Two brackets stand back to back in a camera's battery housing, and each holds one pack; 40 a year. Measure from the floor, and outward from the bracket's back face.

The floor has two M4 threads, 92 mm apart and 15 mm out. The battery plate is 84 mm wide and 14 mm thick, and spans 15 to 151 mm above the floor. It takes M3 screws from the back, at ±30 mm across and at heights of 35 and 135 mm. The pack on it is 96 mm wide and comes down to 8 mm above the floor.

Plate and pack weigh 1.56 kg, centred 83 mm up and 41 mm out. An emergency stop adds 1 g sideways. The plate is already on the bracket when the floor screws go in from above, before the pack is fitted. The housing keeps rain off.

A plain angle does it: 3.04 mm sheet of 5052, which bends well, laser-cut and folded once with a 3.2 mm inside radius. There is no weld and no tool to pay for.

The leg is 150 mm high, 15 mm past the upper plate screws. The foot is 24 mm long and runs outward under the pack. Foot and M4 button heads together are 5.2 mm high, so they pass below the pack's 8 mm.

The width comes from the screwdriver. With the floor screws at ±46 mm, their heads lie just outside the 84 mm plate, and a key reaches them from above. A 104 mm foot leaves 6 mm beyond each screw's centre.

At the bend, a 1 g stop and the weight make 15.3 x 83 + 15.3 x 40 = 1,880 N mm. Over 104 x 3.04² / 6 = 160 mm³ that is 12 MPa, far below yield.

The part in FreeCAD (millimetres):

```python
"""Battery upright."""

import math

import FreeCAD as App
import Part
from FreeCAD import Vector

CLEAR = {2.5: 2.9, 3: 3.4, 4: 4.5, 5: 5.5}
SHEET_T, SHEET_R = 3.04, 3.2
UPRIGHT_WIDE = 104
UPRIGHT_HIGH = 150
UPRIGHT_FOOT = 24
UPRIGHT_FEET = [(-46, 15), (46, 15)]
VPLATE_HOLES = [(x, z) for x in (-30, 30) for z in (35, 135)]


def angle_section(foot, leg):
    """A sheet bent square; its outer corner lies at the origin."""
    c = SHEET_R + SHEET_T  # centre of the bend, in y and z
    inner = c - SHEET_R * math.sqrt(0.5)
    outer = c - c * math.sqrt(0.5)
    foot_side = Part.makePolygon([
        Vector(0, c, 0),
        Vector(0, foot, 0),
        Vector(0, foot, SHEET_T),
        Vector(0, c, SHEET_T),
    ])
    inner_bend = Part.Arc(Vector(0, c, SHEET_T), Vector(0, inner, inner), Vector(0, SHEET_T, c)).toShape()
    leg_side = Part.makePolygon([
        Vector(0, SHEET_T, c),
        Vector(0, SHEET_T, leg),
        Vector(0, 0, leg),
        Vector(0, 0, c),
    ])
    outer_bend = Part.Arc(Vector(0, 0, c), Vector(0, outer, outer), Vector(0, c, 0)).toShape()
    return Part.Face(Part.Wire(foot_side.Edges + [inner_bend] + leg_side.Edges + [outer_bend]))


section = angle_section(UPRIGHT_FOOT, UPRIGHT_HIGH)
section.translate(Vector(-UPRIGHT_WIDE / 2, 0, 0))
upright = section.extrude(Vector(UPRIGHT_WIDE, 0, 0))

holes = [Part.makeCylinder(CLEAR[4] / 2, SHEET_T, Vector(x, y, 0), Vector(0, 0, 1)) for x, y in UPRIGHT_FEET]
holes += [Part.makeCylinder(CLEAR[3] / 2, SHEET_T, Vector(x, 0, z), Vector(0, 1, 0)) for x, z in VPLATE_HOLES]
upright = upright.cut(holes)

result = upright
Part.show(result)
```
